Please design the lid over a servo motor's encoder. Its seat on the motor's rear shield is zero, and plus points away from the motor.

The shield offers a 112 H7 bore, 8 mm deep, in a drum 119 mm across. Four M4 threads lie on a 125 mm circle, on the diagonals. The encoder is 56 mm across and stands 7 mm above the seat. The lid may rise 30 mm and must stay within a 140 mm square.

It carries no working load, but it gets knocked in handling and must keep out dust and water jets to IP65. Fitters take it off to reach the encoder. The rear of the motor can reach 120 °C. We build 4,000 motors a year, with one lid each.

A shallow shell with an even wall suits pressure die casting, and at 4,000 a year little machining should remain. I use A380 with 3.5 mm walls and 2° of draft on the dome.

The lid rises 21 mm, which leaves 10.5 mm between its roof and the encoder. Its flange is a 119 mm square with 38 mm corner radii, so it matches the drum along the sides and still reaches the four screws.

The seal is radial: a turned spigot, 111.95 mm across and 7 mm long, carries a 2 mm O-ring in a groove that leaves 1.6 mm to the bore. The squeeze of a fifth does not depend on how hard the screws are tightened. About 2.8 mm of wall remains under the groove. Only the spigot, the seat and four 4.5 mm holes are machined.

The model, in build123d:

```python
"""Encoder cover."""

from math import cos, radians, sin, tan
from build123d import *

LENGTH = 312
LEAD_IN = 0.5
COVER_STOCK = 0.8
DRAFT = 1.5
CLEARANCE = {4: 4.5, 5: 5.5, 6: 6.6}
FLANGE_T = 17
SPIGOT_L = 7
SPIGOT_PLAY = 0.05
GROOVE_DEPTH = 1.6
GROOVE_W = 2.65
GROOVE_FROM = 2
HOUSING_L = 231
SHIELD_AT = FLANGE_T + HOUSING_L
SHIELD_L = 43
DRUM_D = 119
EAR_CIRCLE, EAR_D, COVER_THREAD = 125, 10, 4
ROOM_D = 110
COVER_AT = SHIELD_AT + SHIELD_L
COVER_H = LENGTH - COVER_AT
COVER_FLANGE_T, COVER_CORNER = 3.5, 38
COVER_WALL, DOME_D, DOME_R = 3.5, 110, 8
COVER_SPIGOT_D = ROOM_D + 2
BASE = (Align.CENTER, Align.CENTER, Align.MIN)


def polar(radius, angle):
    return radius * cos(radians(angle)), radius * sin(radians(angle))


def lean(depth, draft=DRAFT):
    """What a drafted wall loses over this depth."""
    return depth * tan(radians(draft))


DIAGONALS = (45, 135, 225, 315)
EAR_SPOTS = [polar(EAR_CIRCLE / 2, a) for a in DIAGONALS]


def outline(points, plane=Plane.XY):
    """A closed sketch through (u, v) or (u, v, radius) corners."""
    with BuildSketch() as sketch:
        Polygon(*[p[:2] for p in points], align=None)
        for u, v, *radius in points:
            if radius:
                fillet(sketch.vertices().sort_by_distance((u, v, 0))[0], radius[0])
    return plane * sketch.sketch


def half_section(points):
    """The (radius, z) section of a round shape."""
    return outline(points, Plane.XZ)


def spigot(diameter, seat, way):
    """A spigot's outline from its tip to its seat at z = seat, without the groove; it points along way."""
    r, tip = (diameter - SPIGOT_PLAY) / 2, seat + way * SPIGOT_L
    return [(r - LEAD_IN, tip), (r, tip - way * LEAD_IN), (r, seat)]


def groove_middle(seat, way):
    return seat + way * (GROOVE_FROM + GROOVE_W / 2)


def ring_groove(diameter, seat, way):
    middle, root = groove_middle(seat, way), diameter / 2 - GROOVE_DEPTH
    return half_section([(root, middle - GROOVE_W / 2), (diameter / 2, middle - GROOVE_W / 2), (diameter / 2, middle + GROOVE_W / 2),
                         (root, middle + GROOVE_W / 2)])


def beyond(contour, r=None, z=None):
    """The section of what turning takes off: a contour, closed by way of a radius or a face that lies in the air."""
    (r0, z0), (r1, z1) = contour[0], contour[-1]
    way_back = [(r, z1), (r, z0)] if z is None else [(r1, z), (r0, z)]
    return half_section(contour + way_back)


COVER_FACE = [(DOME_D / 2 - COVER_WALL - 1, -SPIGOT_L), *spigot(COVER_SPIGOT_D, 0, -1), (EAR_CIRCLE / 2 + EAR_D, 0)]


def cover_room():
    """The hollow of the cover, from the spigot's tip to the roof."""
    r, roof = DOME_D / 2 - COVER_WALL, COVER_H - COVER_WALL
    return half_section([(0, -SPIGOT_L - COVER_STOCK), (r + lean(SPIGOT_L, 2), -SPIGOT_L - COVER_STOCK),
                         (r - lean(roof, 2), roof, DOME_R - COVER_WALL), (0, roof)])


def cover_casting():
    """The encoder cover as it leaves the die, which parts at the flange's face."""
    spig, tip = COVER_SPIGOT_D / 2 + COVER_STOCK, -SPIGOT_L - COVER_STOCK
    with BuildPart() as casting:
        with BuildSketch(Plane.XY.offset(-COVER_STOCK)):
            RectangleRounded(DRUM_D, DRUM_D, COVER_CORNER)
        extrude(amount=COVER_FLANGE_T + COVER_STOCK, taper=DRAFT)
        revolve(half_section([(0, tip), (spig, tip), (spig + lean(SPIGOT_L), -COVER_STOCK, 0.8), (DOME_D / 2 + 3.5, -COVER_STOCK),
                              (DOME_D / 2 + 3.5, COVER_FLANGE_T), (DOME_D / 2, COVER_FLANGE_T, 1),
                              (DOME_D / 2 - lean(COVER_H - COVER_FLANGE_T, 2), COVER_H, DOME_R), (0, COVER_H)]), Axis.Z)
        revolve(cover_room(), Axis.Z, mode=Mode.SUBTRACT)
    return casting.part


with BuildPart() as cover:
    add(cover_casting())
    revolve(beyond(COVER_FACE, z=-2 * SPIGOT_L), Axis.Z, mode=Mode.SUBTRACT)
    revolve(ring_groove(COVER_SPIGOT_D, 0, -1), Axis.Z, mode=Mode.SUBTRACT)
    with Locations(*EAR_SPOTS):
        Cylinder(CLEARANCE[COVER_THREAD] / 2, COVER_FLANGE_T, align=BASE, mode=Mode.SUBTRACT)

result = cover.part
```
